In each stage of a coolant pump this part takes the whirling flow from an impeller's rim, removes the swirl and leads it inward to the next eye. Datum: the flat steel floor it lies on.
- Floor: seven 2.4 mm holes at radius 38, the first at 12.9 degrees; central opening 38.8 mm. It is 0.8 mm thick; in the last stage it is 1.5 mm thick and its opening 42 mm. Under the holes there is room to 4.5 below the datum.
- Surrounding steel bowl: 84.0 mm bore up to an inward step at 18.7. The bowl carries the stack's clamping; this part must not.
- Impeller: 74 mm across, discharging between 13 and 17.5; back face at 11, free to move 1.2 toward the floor, where it needs a stop. Its 17 mm hub passes down to the floor.
- Coolant to 60 °C, 80 l/min, chips to 2.5 mm.
- Recovered pressure lifts it with an estimated 60 to 110 N.
- 25,000 a year.

Curved vanes at 25,000 a year mean moulding. Polycarbonate is stiff and holds its size, but cracks under lasting stress in some coolants, so the part lies loose: its rim ends at 18.2, about 0.5 mm below the step. Seven 1.9 mm studs, one under each vane, drop into the floor's holes and stop it turning.

The rim's 1.6 mm wall leaves about 3.2 mm around the impeller for flow and chips. Coolant passes openings at the edge of the disc into seven channels 5.9 mm high, whose vanes end nearly radial. The floor closes the channels from below, so the mould pulls straight. When the part lifts in service, a 0.5 mm slit opens under the vanes, and some coolant slips through it with its swirl.

Pressure dishes the disc toward the impeller. I make it 2.6 mm thick and stiffen it with a collar round the hub. The collar's 17.5 mm bore throttles leakage, and its top at 9.8 is the impeller's stop. In service the lift raises the part 0.5 mm, until its rim meets the step; the collar's top then stands at 10.3, only 0.7 mm from the impeller's back. The dish after creep has to be measured, as it could use up all of that gap and let the collar rub on the impeller.

CAD program (OpenSCAD, mm):

```openscad
// Diffuser. It lies unclamped under its bowl's step.

$fn = 180;
eps = 0.01;

WALL = 2; // mouldings
MOULD_DRAFT = 0.6;
SPIGOT_L = 3;
PITCH = 24;
BOWL_T = 0.8;
DIFFUSER_D = 83.7;
DIFFUSER_RING = 2.6;
DIFFUSER_H = 8.5;
DIFFUSER_DISC_D = 62;
DIFFUSER_HOLE = 17.5;
DIFFUSER_DISC_T = 2.6;
COLLAR_AT = 3; // the pressure that the return vanes recover dishes the disc toward the impeller
RIM_T = 1.6;
RIM_PLAY = 0.5;
STUD_AT = [38, 12.9]; // radius, angle
STUD_D = 1.9;
STUD_L = 3;
RETURN_VANES = 7;
RETURN_VANE = [[21, 42], [30.5, 30], [40.4, 0]]; // radius, angle; they turn the swirl nearly radial
VANE_FILLET = 1;
DISC_AT = 11;
FLOAT = 1.2;
PLATE_T = 1.5;
BOWL_LAP = SPIGOT_L + PLATE_T;
RIM_TOP = PITCH - BOWL_LAP - BOWL_T - RIM_PLAY;

function polar(r, angle) = r * [cos(angle), sin(angle)];

function lean(length, angle) = length * tan(angle);

// Centre of the circle through three points.
function arc_centre(a, b, c) =
    let (u = b - a, v = c - a)
    a + [v.y * (u * u) - u.y * (v * v), u.x * (v * v) - v.x * (u * u)] / (2 * cross(u, v));

r = DIFFUSER_D / 2;
rim = r - RIM_T;
ring = r - DIFFUSER_RING;
hole = DIFFUSER_HOLE / 2;
stop = DISC_AT - FLOAT;
under = DIFFUSER_H - DIFFUSER_DISC_T;

vane_points = [for (p = RETURN_VANE) polar(p[0], p[1])];
vane_centre = arc_centre(vane_points[0], vane_points[1], vane_points[2]);
vane_r = norm(vane_points[0] - vane_centre);
vane_out = atan2(vane_points[2].y - vane_centre.y, vane_points[2].x - vane_centre.x);
vane_in = atan2(vane_points[0].y - vane_centre.y, vane_points[0].x - vane_centre.x);

// The point at distance a from the axis and b from the centre of the vane's arc.
function meet(a, b) =
    let (c = norm(vane_centre))
    polar(a, atan2(vane_centre.y, vane_centre.x) + acos((a * a + c * c - b * b) / (2 * a * c)));

// A body of revolution about z through corners [r, z], its inner corner rounded.
module turned(corners, radius) {
    rotate_extrude()
        offset(r = -radius, $fn = 48)
            offset(delta = radius)
                polygon(corners);
}

module around() {
    for (i = [0 : RETURN_VANES - 1])
        rotate([0, 0, i * 360 / RETURN_VANES])
            children();
}

// A vane on its arc, thicker toward the disc by the draft.
module vane() {
    w = WALL / 2;
    top = w + lean(DIFFUSER_H, MOULD_DRAFT);
    translate(vane_centre) {
        rotate([0, 0, vane_out])
            rotate_extrude(angle = vane_in - vane_out)
                polygon([[vane_r - w, 0], [vane_r + w, 0],
                         [vane_r + top, DIFFUSER_H], [vane_r - top, DIFFUSER_H]]);
        for (angle = [vane_out, vane_in])
            rotate([0, 0, angle])
                translate([vane_r, 0, 0])
                    cylinder(h = DIFFUSER_H, r1 = w, r2 = top);
    }
}

// Fillet between the ring and the vane's outer (side = 1) or inner (side = -1) face.
module vane_fillet(side) {
    root = WALL / 4; // depth into the ring and the vane
    from_centre = vane_r + side * (WALL / 2 + VANE_FILLET);
    vane_root = vane_r + side * (WALL / 2 - root);
    f = meet(ring - VANE_FILLET, from_centre);
    difference() {
        linear_extrude(DIFFUSER_H)
            polygon([f,
                     f * (ring + root) / (ring - VANE_FILLET),
                     meet(ring + root, vane_root),
                     vane_centre + (f - vane_centre) * vane_root / from_centre]);
        translate([f.x, f.y, -eps])
            cylinder(h = DIFFUSER_H + 2 * eps,
                     r1 = VANE_FILLET + lean(eps, MOULD_DRAFT),
                     r2 = VANE_FILLET - lean(DIFFUSER_H + eps, MOULD_DRAFT));
    }
}

module lobe() {
    steps = 48;
    polygon(concat([[0, 0]],
        [for (i = [0 : steps])
            vane_centre + polar(vane_r, vane_out + (vane_in - vane_out) * i / steps)]));
}

module diffuser() {
    turned([[ring, 0], [r - lean(RIM_TOP, MOULD_DRAFT), 0], [r, RIM_TOP], [rim, RIM_TOP],
            [rim - 0.1, DIFFUSER_H], [ring - lean(DIFFUSER_H, MOULD_DRAFT), DIFFUSER_H]], 0.8);

    around() {
        vane();
        vane_fillet(1);
        vane_fillet(-1);
    }

    // disc, open at the rim ahead of each vane
    translate([0, 0, under])
        linear_extrude(DIFFUSER_DISC_T)
            difference() {
                union() {
                    around() lobe();
                    circle(d = DIFFUSER_DISC_D);
                }
                circle(hole + 1);
            }

    // stiffens the disc, throttles the hub and stops the impeller when it floats back
    turned([[hole, DIFFUSER_H], [hole + lean(DIFFUSER_H - COLLAR_AT, MOULD_DRAFT), COLLAR_AT],
            [hole + DIFFUSER_DISC_T, COLLAR_AT], [hole + 3, under], [hole + 5, under],
            [hole + 3, DIFFUSER_H], [hole + WALL, stop], [hole + 0.7, stop], [hole, stop - 0.7]], 1);

    // one on each vane keys it to the floor that it lies on
    around()
        rotate([0, 0, STUD_AT[1]])
            translate([STUD_AT[0], 0, -STUD_L])
                cylinder(h = STUD_L + eps, r1 = STUD_D / 2 - 0.05, r2 = STUD_D / 2);
}

diffuser();
```
